This panel closes the front of a toy robot's backpack, carries its loudspeaker and lies against the robot's back; 60,000 are needed a year. Measured from the middle of the backpack's lower edge, the cover is 72 mm wide and 84 mm high, and has two 4.6 mm posts, 20 mm left and 12.5 up, and 20 mm right and 53.5 up, which end 1.5 mm past its rim; four posts from the torso, 4.6 mm at the tip and 4.77 mm at the shoulder, must pass through at 15 mm each side, 20 up, and 19.5 mm each side, 44.5 up, and their shoulders stand 5 mm from the rim. The speaker (28 mm across, 4.1 mm deep, with a 2 mm rim) sits 64 mm up and faces the cover, a 17.4 by 5.8 mm plug must pass at 33 mm up, and the pack holds three 23 g cells.

Only 5 mm lies between the torso's shoulders and the rim, so the part is a shallow tray, 5 mm deep with 1.8 mm walls. At 60,000 a year I mould it in ABS, which takes screws well, and the tray opens straight.

- Speaker: a ring with a 28.2 mm seat holds the rim. Behind it a 25.6 mm opening lets the magnet down to 0.1 mm from the floor. A 5 mm gap in the ring lets the leads out.
- Two posts beside the ring, 39 mm apart, take screws for a clamp over the speaker's rim. They end 0.2 mm short of that rim's face, so the screws bend the clamp down onto it. Posts level with the rim would leave the clamp no grip, and a rim a little under 2 mm would rattle. The screws' holes keep a floor of 0.9 mm.
- Cover: two bosses receive its posts. Their screw heads sink into the face toward the torso, where they are hidden and can't hold the pack off.
- Torso posts: four 4.95 mm holes, so the posts pass freely and the pack is screwed on from inside.
- Plug: a 22 by 9 mm slot, with room to pass it at a slant.

The part in CadQuery (millimetres):

```python
"""Backpack base.
The middle of the backpack's lower edge is at x = 0, z = 154.5. The rim lies on y = 0, the torso is toward -y, and the robot's left is +x."""

import math
import cadquery as cq

WALL = 1.8
DRAFT, RIB_DRAFT, PIN_DRAFT, SKIN_DRAFT = 1, 0.7, 0.6, 6
PILOT_D, CLEAR_D, POST_D, WELL_D, WELL_BOSS_D = 1.8, 2.5, 4.6, 4.9, 7.3
SEAT, SPIGOT = 1.6, 1.2  # plastic under a head; how far a post enters its socket
HARNESS_SLOT = (-11, 11, 183, 192, 2)
PACK = ((154.5, 29), (158, 34.5), (168, 36), (205, 36), (222, 34.5), (233, 29), (238.5, 19))  # height, half width
PACK_BASE_DEPTH = 5
PACK_SCREWS = [(s * x, z) for s in (1, -1) for x, z in ((15, 174.5), (19.5, 199))]
BASE_SCREWS, BASE_JOINT = ((20, 167), (-20, 208)), -1.5  # they close the wired backpack before it goes on the robot
SPEAKER = (0, 218.5)
SPEAKER_D = 28
SPEAKER_SCREW_X = 19.5


def slope(degrees):
    return math.tan(math.radians(degrees))


def turned(at, profile):
    """A solid of revolution from (diameter, y) pairs, about the line along y through at = (x, z)."""
    points = [(0, profile[0][1]), *((d / 2, y) for d, y in profile), (0, profile[-1][1])]
    return cq.Workplane("XY", origin=(at[0], 0, at[1])).polyline(points).close().revolve(360, (0, 0), (0, 1))


def rod(at, d, start, end, draft):
    """A pin, boss or bore of diameter d at start; it narrows toward end by its draft."""
    return turned(at, [(d, start), (d - 2 * slope(draft) * abs(end - start), end)])


def lengths(points, stretch=1):
    """The distance along a line of points, at each of them."""
    marks = [0]
    for p, q in zip(points, points[1:]):
        marks.append(marks[-1] + math.hypot(q[0] - p[0], stretch * (q[1] - p[1])))
    return marks


def between(marks, points, value):
    """The point at which the rising marks have this value."""
    k = min(max(sum(m <= value for m in marks), 1), len(marks) - 1)
    t = min(max((value - marks[k - 1]) / (marks[k] - marks[k - 1]), 0), 1)
    return [a + (b - a) * t for a, b in zip(points[k - 1], points[k])]


def spaced(marks, points, count):
    """Evenly spaced points on a line of points."""
    return [between(marks, points, marks[-1] * i / (count - 1)) for i in range(count)]


def fair(rows, count=240):
    """Rows at close steps, on curves that pass through the given ones and never overshoot them."""
    marks = lengths(rows)
    steps = [b - a for a, b in zip(marks, marks[1:])]
    rates = [[(v - u) / h for u, v in zip(a, b)] for a, b, h in zip(rows, rows[1:], steps)]
    slopes = [
        rates[0],
        *([2 * p * q / (p + q) if p * q > 0 else 0 for p, q in zip(a, b)] for a, b in zip(rates, rates[1:])),
        rates[-1],
    ]
    out = []
    for i in range(count + 1):
        value = marks[-1] * i / count
        k = min(sum(m <= value for m in marks), len(steps)) - 1
        h = steps[k]
        t = (value - marks[k]) / h
        out.append([
            (1 + 2 * t) * (1 - t) ** 2 * a + t * (1 - t) ** 2 * h * p + t * t * (3 - 2 * t) * b + t * t * (t - 1) * h * q
            for a, b, p, q in zip(rows[k], rows[k + 1], slopes[k], slopes[k + 1])
        ])
    return out


def stations(rows, inset):
    """Evenly spaced rows of the outline that lies inset under the given one."""
    fine, sunk = fair(rows), []
    heights = [z for z, _ in fine]
    first, last = heights[0], heights[-1]
    for z, _ in fine:
        s = first + inset + (z - first) * (last - first - 2 * inset) / (last - first)
        near = [w - math.sqrt(inset ** 2 - (h - s) ** 2) for h, w in fine if abs(h - s) < inset]
        sunk.append([s, min([*near, between(heights, fine, s)[1] - inset])])
    marks = lengths(sunk)
    table = spaced(marks, sunk, max(36, round(marks[-1] / 1.2)))
    for _ in range(3):
        table[1:-1] = [
            [(u + 2 * v + w) / 4 for u, v, w in zip(*three)] for three in zip(table, table[1:], table[2:])
        ]
    return table


def pack_base_body(inset=0):
    """The sculpted body, from its parting plane toward the torso, or the surface inset under it."""
    table = stations(PACK, inset)
    depth, lean, grid = PACK_BASE_DEPTH - inset, slope(SKIN_DRAFT), []
    turns = [(i / 60) ** 2 * (3 - i / 30) * math.pi / 2 for i in range(61)]
    for k, (z, w) in enumerate(table):
        tilt = lean * (1 - 2 * k / (len(table) - 1))
        rises = [(abs(math.cos(t)) ** (1 / 3), math.sin(t) ** (1 / 3) * depth) for t in turns]
        fine = [((w - lean * b) * f, b) for f, b in rises]
        stretch = max(1, w / (2.5 * depth))  # keeps enough points on the rim of a shallow body
        quarter = spaced(lengths(fine, stretch), fine, 17)
        section = [(-a, b) for a, b in quarter] + quarter[-2::-1]
        grid.append([cq.Vector(a, -b, z + tilt * b) for a, b in section])
    skin = cq.Face.makeSplineApprox(grid, tol=0.04, minDeg=3, maxDeg=3)

    # two edges lie on the parting plane; the other two arch over the ends
    edges = sorted(skin.Edges(), key=lambda e: e.BoundingBox().ylen)
    rims, arches = edges[:2], edges[2:]
    chords = [cq.Edge.makeLine(e.startPoint(), e.endPoint()) for e in arches]
    loops = [[*rims, *chords], *([e, c] for e, c in zip(arches, chords))]
    caps = [cq.Face.makeFromWires(cq.Wire.assembleEdges(loop)) for loop in loops]
    return cq.Workplane(obj=cq.Solid.makeSolid(cq.Shell.makeShell([skin, *caps])).fix())


def well(at, level, reach):
    """The socket for the post, the screw's hole, and the well that its head lies in."""
    return turned(at, [
        (POST_D + 0.3, level + SPIGOT + 0.1),
        (POST_D + 0.2, level),
        (CLEAR_D, level),
        (CLEAR_D, level - SEAT),
        (WELL_D, level - SEAT),
        (WELL_D + 2 * slope(RIB_DRAFT) * reach, level - reach),
    ])


floor = WALL - PACK_BASE_DEPTH
posts = [(s * SPEAKER_SCREW_X, SPEAKER[1]) for s in (1, -1)]

part = pack_base_body().cut(pack_base_body(WALL))

part = part.union(rod(SPEAKER, SPEAKER_D + 2.8, floor - 0.6, 0.6, DRAFT))
for at in posts:
    # the posts end 0.2 short of the face of the speaker's rim, so the clamp presses on it
    part = part.union(rod(at, POST_D, 0.8, floor - 0.6, -RIB_DRAFT))
part = part.cut(turned(SPEAKER, [
    (SPEAKER_D - 2.4, floor),
    (SPEAKER_D - 2.4, -1),
    (SPEAKER_D + 0.2, -1),
    (SPEAKER_D + 0.2, 1),
]))

# lets the speaker's leads out
part = part.cut(
    cq.Workplane("XZ", origin=(0, 1, SPEAKER[1] - 14)).rect(5, 6).extrude(1 - floor, taper=DRAFT)
)

for at in BASE_SCREWS:
    part = part.union(rod(at, WELL_BOSS_D, BASE_JOINT + SPIGOT, floor - 0.6, -DRAFT))
for at in posts:
    part = part.cut(rod(at, PILOT_D, 1.2, 1 - 5.1, PIN_DRAFT))
for at in BASE_SCREWS:
    part = part.cut(well(at, BASE_JOINT, 5))

x0, x1, z0, z1, radius = HARNESS_SLOT
harness_slot = (
    cq.Workplane("XY")
    .box(x1 - x0, 5, z1 - z0)
    .edges("|Y")
    .fillet(radius)
    .translate(((x0 + x1) / 2, -3.5, (z0 + z1) / 2))
)
screw_holes = (
    cq.Workplane("XZ", origin=(0, -1, 0)).pushPoints(PACK_SCREWS).circle((POST_D + 0.35) / 2).extrude(5)
)
result = part.cut(harness_slot).cut(screw_holes)
```
